Under the bottle opener of a patio cart hangs a small box for crown caps. This piece is its back and bottom; a separate folded sheet makes the front and sides, and the two are spot welded.

Measure up from the box's bottom and out from the post. That other sheet is 0.6 mm thick. It leaves 58.8 mm between its sides and has its inner front face 59.4 mm out. Its sides are 122 mm high at the post and 100 mm at the front.

The box hangs on two bolts in the post, 40 and 99 mm up, on its centre line. Each has a shoulder 8 mm in diameter and 2 mm long under a 13 mm head. People lift the box off by hand to empty it, and the opener leaves free height up to 162 mm. Caps are 32 mm across. Expect rain and spilt beer. 20,000 a year.

Beer and rain rule out painted edges that get knocked about, so this is bare 430 stainless, 0.6 mm, made in a progressive die and passivated.

Two keyholes hang the box by its own weight. Their eyes are 14.5 mm, to pass the 13 mm heads, with 8.6 mm slots rising 10 mm above them for the shoulders. Lifting the box a little over 10 mm brings the heads to the eyes. It then stands about 132 mm high, still clear of the opener.

The back is 122 mm tall. The bottom folds out from it and ends in an 11 mm upturned lap for the front sheet. Two more 11 mm laps fold forward from the back's edges, 58.8 mm over their outsides, so they fit between the other sheet's sides and take the spot welds.

The bottom is 54 mm wide. That keeps its folds clear of the side laps and leaves 2.3 mm open along each side, where liquid drains and no cap can follow.

The part in CadQuery (millimetres):

```python
"""Catcher back. Back and bottom, with laps for the spot welds; y runs out from the post."""

import cadquery as cq

BEND_R = 1  # inside every fold, except those of the brackets and collars
CATCHER_W = 60
CATCHER_D = 60
CATCHER_BACK = 122
CATCHER_T = 0.6
CATCHER_BOLTS, CATCHER_LAP, SHOULDER_D, KEY_SLOT, KEY_EYE, KEY_DROP = (99, 40), 11, 8, 8.6, 14.5, 10  # heights of both bolts, weld lap, bolt shoulder, keyholes
KEY_PLAY = (KEY_SLOT - SHOULDER_D) / 2
KEY_TOPS = [z - KEY_PLAY for z in CATCHER_BOLTS]


def channel(width, height, t):
    """Middle line of a U that stands on its web."""
    x = (width - t) / 2
    return [(-x, height), (-x, t / 2), (x, t / 2), (x, height)]


TRAY_LINE = [(CATCHER_T / 2, CATCHER_BACK), (CATCHER_T / 2, CATCHER_T / 2), (CATCHER_D - 1.5 * CATCHER_T, CATCHER_T / 2), (CATCHER_D - 1.5 * CATCHER_T, CATCHER_LAP)]


def folded(plane, line, t, radius=BEND_R):
    """Section of a sheet folded to a U about its middle line."""
    (left, left_top), (_, web), (right, _), (_, right_top) = line
    x0, x1, y0 = left - t / 2, right + t / 2, web - t / 2
    outer = radius + t
    return (
        plane.moveTo(x0, left_top)
        .lineTo(x0, y0 + outer)
        .tangentArcPoint((outer, -outer))
        .lineTo(x1 - outer, y0)
        .tangentArcPoint((outer, outer))
        .lineTo(x1, right_top)
        .lineTo(x1 - t, right_top)
        .lineTo(x1 - t, y0 + outer)
        .tangentArcPoint((-radius, -radius))
        .lineTo(x0 + outer, y0 + t)
        .tangentArcPoint((-radius, radius))
        .lineTo(x0 + t, left_top)
        .close()
    )


TRAY_W, TRAY_NOTCH = CATCHER_W - 2 * CATCHER_T, CATCHER_T + BEND_R + 0.7
TRAY_LAPS = (4, CATCHER_BACK - 6)  # from and to


def keyholes():
    return (
        cq.Workplane("XZ")
        .pushPoints([(0, z - KEY_DROP / 2) for z in KEY_TOPS])
        .slot2D(KEY_DROP + KEY_SLOT, KEY_SLOT, 90)
        .extrude(1, both=True)
        .union(
            cq.Workplane("XZ")
            .pushPoints([(0, z - KEY_DROP) for z in KEY_TOPS])
            .circle(KEY_EYE / 2)
            .extrude(1, both=True)
        )
    )


tray = folded(cq.Workplane("YZ"), TRAY_LINE, CATCHER_T).extrude(TRAY_W / 2 - TRAY_NOTCH, both=True)
laps = folded(
    cq.Workplane("XY").workplane(offset=TRAY_LAPS[0]), channel(TRAY_W, CATCHER_LAP, CATCHER_T), CATCHER_T
).extrude(TRAY_LAPS[1] - TRAY_LAPS[0])
back = tray.union(laps).cut(keyholes())

result = back
```
